This part encloses a robot's final chain drive outside the hull and carries the track wheel's bearing housing.
- Datum: the reducer's output axis; u points to the wheel's axis at u = 196, v across; depth from the lid's face.
- Chain: 08B on two 13-tooth sprockets, 32.4 outside radius, 16 wide, centred 14 deep. A shoe halfway along is pushed by an M10 screw from below; grease goes in opposite.
- Hull side: 3 mm lid on M4 at (110, ±46) and (242, ±29); M8 bolts at (±38, ±45); 8 mm dowels at (0, ±49).
- Outer side, 36 deep: housing with 59.85 spigot, four M6 on an 86 circle at 45°; 15.9 tie tubes with M8 screws at (−51, 0) and (60, −45), mirrored on the other side of the robot; an opening for the reducer shaft's end screw.
- The belt passes 80 from the wheel's axis and about 75 from the reducer's.
- Chain pull 2,260 N at peak. Mud and water.
- 80 a year, for left and right.

The case must hold two axes 196 mm apart against 2,260 N and keep grease in. I mill it from solid 6061-T6: 80 a year don't pay for a casting pattern, and the dowel holes and the housing's bore are cut in one set-up, which fixes the distance.

The chain's room is a 71 mm wide slot, 28 mm deep. It leaves 3.1 mm round the chain, 4.5 mm side walls and an 8 mm floor for the 60 mm housing bore. Two of the housing's M6 holes, at (165.6, ±30.4), lie over the slot and go right through this floor: stopped short of the chain's room, they would keep less than 4.6 mm of thread, as the tap's run-out takes 2.5 mm and the drill's point 0.9 mm. Dry threads would let grease out and water in, so I have these two screws set in thread sealant, fresh each time the housing comes off. All four are M6 × 16: through the housing's 8 mm flange they reach 8 mm in, which uses the floor's whole thread and ends flush with it, 6 mm from the chain. Bolts and dowels lie outside the slot, so the case widens from 80 to 112 mm there and stays narrow at the wheel, inside the belt.

The outline and all holes are symmetrical about the chain's line, with a tie seat on both sides. One piece therefore serves left and right: the M10 port that faces down takes the shoe's screw, the upper one a plug. A 35 mm bore gives access to the end screw and is closed by a cap.

The part in CadQuery (millimetres):

```python
"""Chain case. Open toward the hull at z = 0."""

import math
import cadquery as cq

SHEET = 3.04
PITCH = {4: 0.7, 6: 1, 8: 1.25}
CORE = {4: 3.3, 6: 5, 8: 6.8}  # tap drills
CLEAR = {8: 9}  # clearance holes
POINT = 140  # drills' point angle
HULL_HALF = 160
CHAIN_C = 196
CHAIN_Y = 177
CASE_W, CASE_T, CASE_FLOOR, CASE_POCKET, CASE_NOSE, CASE_END, CASE_R = 80, 36, 8, 71, 64, 56, 10
CASE_HEAD, CASE_HEAD_W = (-48, 118), 112
CASE_BOLTS = [(u * 38, v * 45) for u in (-1, 1) for v in (-1, 1)]
CASE_DOWELS = [(0, -49), (0, 49)]
DOWEL = (8, 32)
DOWEL_DEPTH = 10
CASE_TIES, TIE_D, TIE_SUNK, CASE_THREADS = [(-51, 0), (60, -45)], 16, 2, {8: 17, 6: 11, 4: 9}
TIE_SEATS = sorted({(u, s * v) for u, v in CASE_TIES for s in (-1, 1)})  # both hands, so that one case serves either side
LID_SCREWS = [(u, s * v) for u, v in ((110, 46), (CHAIN_C + 46, 29)) for s in (-1, 1)]
CAP_D = 35
HOUSING_PILOT_D = 60
HOUSING_CIRCLE = 86


def polar(r, angle, centre=(0, 0)):
    return centre[0] + r * math.cos(math.radians(angle)), centre[1] + r * math.sin(math.radians(angle))


def circle_of(d, count, start=0, centre=(0, 0)):
    return [polar(d / 2, start + k * 360 / count, centre) for k in range(count)]


def drilled(d, depth, drill_d, drill_depth):
    """The tool for a blind hole down from the origin, with a deeper pilot that ends in the drill's point."""
    tip = drill_depth + drill_d / 2 / math.tan(math.radians(POINT / 2))
    return (
        cq.Workplane("XZ")
        .polyline([
            (0, 0),
            (d / 2, 0),
            (d / 2, -depth),
            (drill_d / 2, -depth),
            (drill_d / 2, -drill_depth),
            (0, -tip),
        ])
        .close()
        .revolve(360, (0, 0), (0, 1))
        .val()
    )


def tap_drill_depth(d, depth):
    return depth + 2.5 * PITCH[d]


def tapped(d, depth):
    return drilled(d, depth, CORE[d], tap_drill_depth(d, depth))


def case_outline():
    (front, rear), narrow, wide = CASE_HEAD, CASE_W / 2, CASE_HEAD_W / 2
    top = [(-CASE_NOSE, narrow), (front, narrow), (front, wide), (rear, wide), (rear, narrow), (CHAIN_C + CASE_END, narrow)]
    return [(u, -v) for u, v in top] + top[::-1]


def housing_screws(centre=(0, 0)):
    return circle_of(HOUSING_CIRCLE, 4, 45, centre)


top_face = cq.Workplane("XY", origin=(0, 0, CASE_T))
hull_face = cq.Workplane(cq.Plane(origin=(0, 0, 0), xDir=(1, 0, 0), normal=(0, 0, -1)))
# In both long walls of the case: the lower one takes the shoe's screw, the upper one a plug, through which the chain is felt and greased.
shoe_ports = cq.Workplane("XZ", origin=(CHAIN_C / 2, 0, CHAIN_Y - HULL_HALF - SHEET))

tie_thread = tapped(8, CASE_THREADS[8])
housing_thread = tapped(6, CASE_THREADS[6])
lid_thread = tapped(4, CASE_THREADS[4])
dowel_hole = drilled(DOWEL[0] + 0.03, DOWEL_DEPTH, DOWEL[0] - 0.2, DOWEL_DEPTH + 1)

case = (
    cq.Workplane("XY")
    .polyline(case_outline())
    .close()
    .extrude(CASE_T)
    .edges("|Z and (not >X)")
    .fillet(7)
    .edges("|Z and >X")
    .fillet(CASE_R)
)
case = (
    case.copyWorkplane(cq.Workplane("XY"))
    .pushPoints([(CHAIN_C / 2, 0)])
    .slot2D(CHAIN_C + CASE_POCKET, CASE_POCKET)
    .cutBlind(CASE_T - CASE_FLOOR)
)
for d, points in ((CAP_D, [(0, 0)]), (HOUSING_PILOT_D, [(CHAIN_C, 0)]), (CLEAR[8], CASE_BOLTS)):
    case = case.copyWorkplane(cq.Workplane("XY")).pushPoints(points).circle(d / 2).cutThruAll()

case = (
    case.copyWorkplane(top_face)
    .pushPoints(TIE_SEATS)
    .circle(TIE_D / 2)
    .cutBlind(-TIE_SUNK)
    .copyWorkplane(top_face)
    .pushPoints(TIE_SEATS)
    .cutEach(lambda loc: tie_thread.moved(loc), True)
    # the two over the slot go through its floor: their screws, M6x16, are set in thread sealant
    .copyWorkplane(top_face)
    .pushPoints(housing_screws((CHAIN_C, 0)))
    .cutEach(lambda loc: housing_thread.moved(loc), True)
    .copyWorkplane(hull_face)
    .pushPoints(LID_SCREWS)
    .cutEach(lambda loc: lid_thread.moved(loc), True)
    .copyWorkplane(hull_face)
    .pushPoints(CASE_DOWELS)
    .cutEach(lambda loc: dowel_hole.moved(loc), True)
    .copyWorkplane(shoe_ports)
    .circle(10 / 2)
    .cutThruAll()
)

result = case
```
